- Lets a user fit and remove a drone propeller by hand, and drives it anticlockwise, seen from above.
- Datum: top of the motor bell, on the rotor's axis; mm.
- Bell: 24.8 across, a 3 shaft standing 8 out of it, two M2 threads at x = ±7.
- Propeller hub: two opposite lugs at ±y, radius up to 7.4, 30 degrees wide, z = 2.3 to 3.6 when seated. The hub is pushed down and turned clockwise to go on.
- A coil spring, 5 inside and 6 outside, stands round the axis from z = 1.5 and lifts the hub with about 4 N. It must not get lost while the propeller is off.
- In flight: up to 4.9 N of lift and 0.068 N m of torque. When the motor brakes, the torque reverses.
- 0 to 40 °C, dry.
- 600,000 a year.

Torque should hold the propeller on, so I use a bayonet whose hooks are closed at the end that pushes. Turning anticlockwise, they drive the lugs, and running tightens the joint. At a radius of about 6.5 mm the 0.068 N m is 5 N a hook, which moulded PA6 with 30% glass takes easily.

The base is a disc, 19.2 mm across and 1.5 mm thick, with two holes for M2 screws. Each hook has a 1.2 mm roof at z = 3.6, where the spring presses the lug. The way in is 0.4 mm lower. So the user must push the hub down to turn it, and the lip keeps the lug in when the motor brakes.

The windows under the hooks go right through the base. The mould then forms the undercuts with plain cores, without slides.

A collar of 5.2 mm grips the spring's 5 mm end coil, so the spring stays on the motor.

The part in build123d (millimetres):

```python
"""Seat CCW."""

from functools import cache
from build123d import *

WALL = 1.2
CLEAR = 2.2
SHAFT_D = 3
SEAT_BOLT = 7
SEAT_THICK = 1.5
HOOK_Z = 3.6
HUB_Z = 5.6
PROP_SPRING = dict(wire=0.5, outer=6, active_coils=2, free_length=6.5, fitted_length=HUB_Z - SEAT_THICK)
COLLAR_D, COLLAR_HIGH = PROP_SPRING["outer"] - 2 * PROP_SPRING["wire"] + 0.2, 1  # grips the spring's end coil


def rect(x0, x1, y0, y1):
    return [(x0, y0), (x1, y0), (x1, y1), (x0, y1)]


CUT = Mode.SUBTRACT
ON_FACE = (Align.CENTER, Align.CENTER, Align.MIN)


def arc_block(r0, r1, z0, z1, start, end):
    return Rot(0, 0, start) * Solid.revolve(Face(Wire.make_polygon([(r, 0, z) for r, z in rect(r0, r1, z0, z1)])), end - start, Axis.Z)


def hook_windows():
    """Under each bayonet hook: the lug's pocket, and the lower way in past the detent lip."""
    return [arc_block(5.3, 7.7, -1, z, turn + a, turn + b) for turn in (90, 270) for z, a, b in ((HOOK_Z, -16, 16), (HOOK_Z - 0.4, 16, 27))]


@cache
def make_seat_ccw():
    """The closed end of each hook drives the hub, so that running tightens the bayonet. The collar keeps the spring while the propeller is off."""
    with BuildPart() as part:
        Cylinder(9.6, SEAT_THICK, align=ON_FACE)
        Cylinder(COLLAR_D / 2, SEAT_THICK + COLLAR_HIGH, align=ON_FACE)
        chamfer(part.edges().group_by(Axis.Z)[-1], 0.3)
        add([arc_block(5.5, 9, SEAT_THICK, HOOK_Z + WALL, turn - 32, turn + 25) for turn in (90, 270)])
        add(hook_windows(), mode=CUT)
        Hole(SHAFT_D / 2 + 0.05)
        with Locations((SEAT_BOLT, 0), (-SEAT_BOLT, 0)):
            Hole(CLEAR / 2)
    return part.part


result = make_seat_ccw()
```
